This part stands out horizontally from a hanger in a ribbon screen printer and carries one arm of the screen holder, which slides on it 8 mm either way to register the print. The hanger has a socket 20 mm in diameter and 8 mm deep, with an M8 screw on its axis that reaches 17 mm into the part from behind; measured from the hanger's face, with the arm in its middle position, the arm's 20.2 mm bore runs from 10 to 260 mm and is closed there by a cap, the cap's M8 lead screw has its tip at 225 mm and carries a 14 mm collar inside the bore, whose back is at 254.85 mm, and an M4 guide screw stands in a slot in the arm's outer side at 203 mm. The arm puts 60 N downward and 55 N sideways on it at 135 mm, must not sag noticeably because its ledge passes 0.5 mm above the ribbons, and is made left and right, so that 60 printers a year take 120.

With 0.5 mm under the ledge, stiffness comes before strength. A solid C45 bar of 19.95 mm sags 60 N × 135³ / (3 × 210 000 × 7776) = 0.03 mm at the load. Stress at the hanger, where the thread hollows the bar, is 81 N × 135 mm / 759 mm³ = 14 MPa.

It is sawn from bright bar, faced, tapped, then ground and plated, because the arm slides on it with 0.25 mm of play. Of its 250 mm, 8 mm sit in the socket. When the arm is pushed fully back, the front end still clears the lead screw's collar by 254.85 − 8 − 242 = 4.85 mm, and the cap by 10 mm.

The front M8 thread is 28 mm deep, as the lead screw reaches 9 to 25 mm into it over the adjustment. The M4 thread for the guide screw lies just behind the bottom of that hole. It goes right through the bar, and one piece serves the left and the right arm.

The model, in CadQuery:

```python
"""Arm bar.

The bar, horizontal in the printer, lies along z here: z = 0 is the hanger's face, +z runs to the front end, and x is sideways.
HANGER_Y and ARM_Y (the arm's middle) are places in the printer, whose front is toward -y; ARM_SLOT_Y counts from the arm's middle.
"""

import cadquery as cq

PITCH = {3: 0.5, 4: 0.7, 5: 0.8, 6: 1, 8: 1.25, 10: 1.5, 12: 1.75, 16: 2, 20: 2.5}
HANGER_Y = -73
ARM_Y = -208
ARM_BAR_D = 20
ARM_BAR_L = 242
ARM_SLOT_Y = -68


def tap(mouth, depth, m):
    """Blind tapped holes, drilled three pitches deeper than the thread. The depth is signed along the axis."""
    plane = cq.Workplane("XY", origin=(0, 0, mouth))
    thread = plane.circle(m / 2).extrude(depth)
    core = plane.circle(round(m - PITCH[m] + 0.01, 1) / 2).extrude(depth * (1 + 3 * PITCH[m] / abs(depth)))
    return thread.union(core)


bar = (
    cq.Workplane("XY", origin=(0, 0, -8))
    .circle((ARM_BAR_D - 0.05) / 2)
    .extrude(ARM_BAR_L + 8)
    .edges("%CIRCLE")
    .chamfer(1)
)
bar = bar.cut(tap(-8, 22, 8)).cut(tap(ARM_BAR_L, -28, 8))

# M4 for the guide screw
guide_screw = (
    cq.Workplane("YZ", origin=(0, 0, HANGER_Y - ARM_Y - ARM_SLOT_Y))
    .circle(4 / 2)
    .extrude(ARM_BAR_D, both=True)
)

result = bar.cut(guide_screw)
```
